A two-stage drive needs its intermediate gear, 60,000 a year. It turns freely on a fixed steel pin of 1 mm.

Heights are from the fixed pad under it; a circuit board closes the space at 4.9 mm.
- **Output wheel (nylon):** 63 teeth, module 0.3, 20 degrees, shift -0.4. Its axis is 10.95 mm from the pin and its teeth lie from 0.4 to 2.4 mm.
- **Motor pinion (nylon):** 10 teeth, shift +0.4. Its axis is 8.55 mm from the pin and its teeth lie from 2.1 to 4.5 mm.
- Ratios: 6.3 to the output wheel, 4.7 from the motor.
- The output shaft's collar has a radius of 3.1 mm above the wheel.

The bearings' play can part the axes by 0.1 mm. This gear sees 1.7 mN m and 945 rpm. It is greased, and the player's hand also drives it backwards.

Acetal runs well on steel and against nylon, and moulding makes both rings of teeth in one piece, true to each other.

The ratios and centre distances call for 10 teeth below and 47 above. The small gear is 2.7 mm long, so it covers the output wheel's full 2 mm and lifts the large one 0.3 mm clear of it. The tooth force there is 1.7 mN m / 1.5 mm = 1.1 N.

With ten teeth, a plain profile would be undercut, so the small gear is shifted by +0.4 and the large one by -0.4. Teeth 2.4 modules high keep the mesh unbroken when play parts the axes. Between the small gear's roots and the 1.1 mm bore, 0.65 mm of wall remains.

The large gear is 1.2 mm thick and passes the shaft's collar by about 0.6 mm. A 3 mm hub takes the thrust and leaves 0.2 mm of end play under the board.

CAD program (FreeCAD, mm):

```python
"""Middle gear."""

import math
import FreeCAD as App
import Part
from FreeCAD import Vector

CORE = 47
DRAFT = 1
PLAY = 0.2  # running fits between mouldings, across and along
SLIP = 0.1  # locating and glued fits, and the bearings
PLATE_T = 1.2
NECK_H = 6.8
PAD_H = 1.9
MODULE, PRESSURE_ANGLE, SHIFT, BACKLASH = 0.3, 20, 0.4, 0.06
PINION_TIP, WHEEL_TIP, TOOTH_H = 1, 1.15, 2.4  # in modules: long teeth, still in unbroken mesh when the bearings' play parts the axes
MIDDLE_TEETH = 47
PINION_TEETH = 10
WHEEL_T = 2
MIDDLE_T = 1.2
GEAR_GAP = 0.3
MIDDLE_HUB_D = 3
BUSH_L = 1.5
BUSH_FLANGE_T = 0.8
PIN_D = 1
FACE_Z = CORE / 2
MOUNT_Z = FACE_Z - PLATE_T
BUSH_Z = MOUNT_Z + BUSH_L  # the lower bush's flange lies here
WHEEL_Z = BUSH_Z + BUSH_FLANGE_T
MIDDLE_Z = MOUNT_Z + PAD_H
MESH_Z = WHEEL_Z + WHEEL_T + GEAR_GAP  # underside of the first stage's wheel
LED_Z = MOUNT_Z + NECK_H


def polar(r, angle):
    return Vector(r * math.cos(angle), r * math.sin(angle), 0)


def spur(teeth, shift, addendum, backlash=0):
    """Outline of an involute spur gear with a tooth on +x."""
    pressure = math.radians(PRESSURE_ANGLE)
    pitch = MODULE * teeth / 2
    base, tip = pitch * math.cos(pressure), pitch + MODULE * (shift + addendum)
    root = tip - MODULE * TOOTH_H
    thick = MODULE * (math.pi / 2 + 2 * shift * math.tan(pressure)) - backlash

    def half(r):
        roll = math.acos(min(base / r, 1))
        return thick / (2 * pitch) + math.tan(pressure) - pressure - math.tan(roll) + roll

    low = max(base, root + MODULE / 4)
    radii, step = (low, (low + tip) / 2, tip), 2 * math.pi / teeth
    edges = []
    for k in range(teeth):
        rise, fall = ([polar(r, k * step + side * half(r)) for r in radii] for side in (-1, 1))
        foot = polar(root, k * step + half(low))
        edges += [
            Part.makeLine(polar(root, k * step - half(low)), rise[0]),
            Part.Arc(*rise).toShape(),
            Part.makeLine(rise[-1], fall[-1]),
            Part.Arc(*fall[::-1]).toShape(),
            Part.makeLine(fall[0], foot),
            Part.makeLine(foot, polar(root, (k + 1) * step - half(low))),
        ]
    return Part.Face(Part.Wire(edges))


wheel = MESH_Z - MIDDLE_Z
gear = spur(PINION_TEETH, SHIFT, PINION_TIP).extrude(Vector(0, 0, wheel))
middle = spur(MIDDLE_TEETH, -SHIFT, WHEEL_TIP, BACKLASH).extrude(Vector(0, 0, MIDDLE_T))
middle.translate(Vector(0, 0, wheel))

hub_h = LED_Z - PLAY - MESH_Z - MIDDLE_T
hub_r = MIDDLE_HUB_D / 2
hub = Part.makeCone(hub_r, hub_r - hub_h * math.tan(math.radians(DRAFT)), hub_h, Vector(0, 0, wheel + MIDDLE_T))

gear = gear.fuse(middle).fuse(hub).removeSplitter()
gear = gear.cut(Part.makeCylinder((PIN_D + SLIP) / 2, wheel + MIDDLE_T + hub_h + 2, Vector(0, 0, -1)))

result = gear
Part.show(result)
```
